A cargo rack hangs between a drone's landing legs and would swing fore and aft without a diagonal on each side. This part is the long middle of that diagonal. At each end it takes a plug 9.8 mm square that reaches 26 mm along it from the corner where the fitting bends; the two corners are 487.5 mm apart. Each plug is bonded in and has a cross hole for an M3 bolt, 18 mm from its corner. The fitting needs the first 6 mm from the corner free. A hard stop of the loaded aircraft puts 155 N along the part, pull or push. It gets wet and dusty, and 120 are needed a year.

Push is the worse case, because a slender bar buckles long before it yields. Square 6061 tube, 12 mm with a 1 mm wall, has a second moment of 895 mm⁴. Over 487.5 mm it buckles at π² × 69,000 × 895 / 487.5² = 2.6 kN, sixteen times the load.

This stock tube also has a 10 mm square bore, which leaves the plug 0.1 mm a side for adhesive. So sawing and drilling are enough to shape it.

It is cut to 475.5 mm, which keeps it 6 mm clear of each corner. One 3.4 mm hole goes through both side walls 12 mm from each end, in line with the plugs' cross holes. The bolts back up the bond.

The model, in FreeCAD:

```python
"""Rack strut."""

import math
import FreeCAD as App
import Part
from FreeCAD import Vector

CLEAR = {2.5: 2.9, 3: 3.4, 4: 4.5, 5: 5.5, 6: 6.6}  # ISO 273 clearance holes
THIN_WALL = 1
LEG_Y = (-370, 130)
FITTING_T = 21.6
HANGER_L = 209
LINK_T = 3
STRUT = 12
STRUT_KNEE = 16
STRUT_GAP = 6
STRUT_SCREW = 18
STRUT_RUN = LEG_Y[1] - LEG_Y[0] - FITTING_T - 2 * LINK_T - 2 * STRUT_KNEE
STRUT_L = math.hypot(STRUT_RUN, HANGER_L)


def make_bar(size, start, end, cross_holes, wall):
    """Square tube along x; holes: (place, diameter in the front wall, diameter in the other)."""
    inner = size - 2 * wall
    bar = Part.makeBox(end - start, size, size, Vector(start, -size / 2, -size / 2))
    bar = bar.cut(Part.makeBox(end - start + 2, inner, inner, Vector(start - 1, -inner / 2, -inner / 2)))
    for x, front, back in cross_holes:
        bar = bar.cut(Part.makeCylinder(front / 2, size, Vector(x, 0, 0), Vector(0, -1, 0)))
        bar = bar.cut(Part.makeCylinder(back / 2, size, Vector(x, 0, 0), Vector(0, 1, 0)))
    return bar


STRUT_TUBE = (STRUT, STRUT_GAP, STRUT_L - STRUT_GAP, [(x, CLEAR[3], CLEAR[3]) for x in (STRUT_SCREW, STRUT_L - STRUT_SCREW)], THIN_WALL)

result = make_bar(*STRUT_TUBE)
Part.show(result)
```
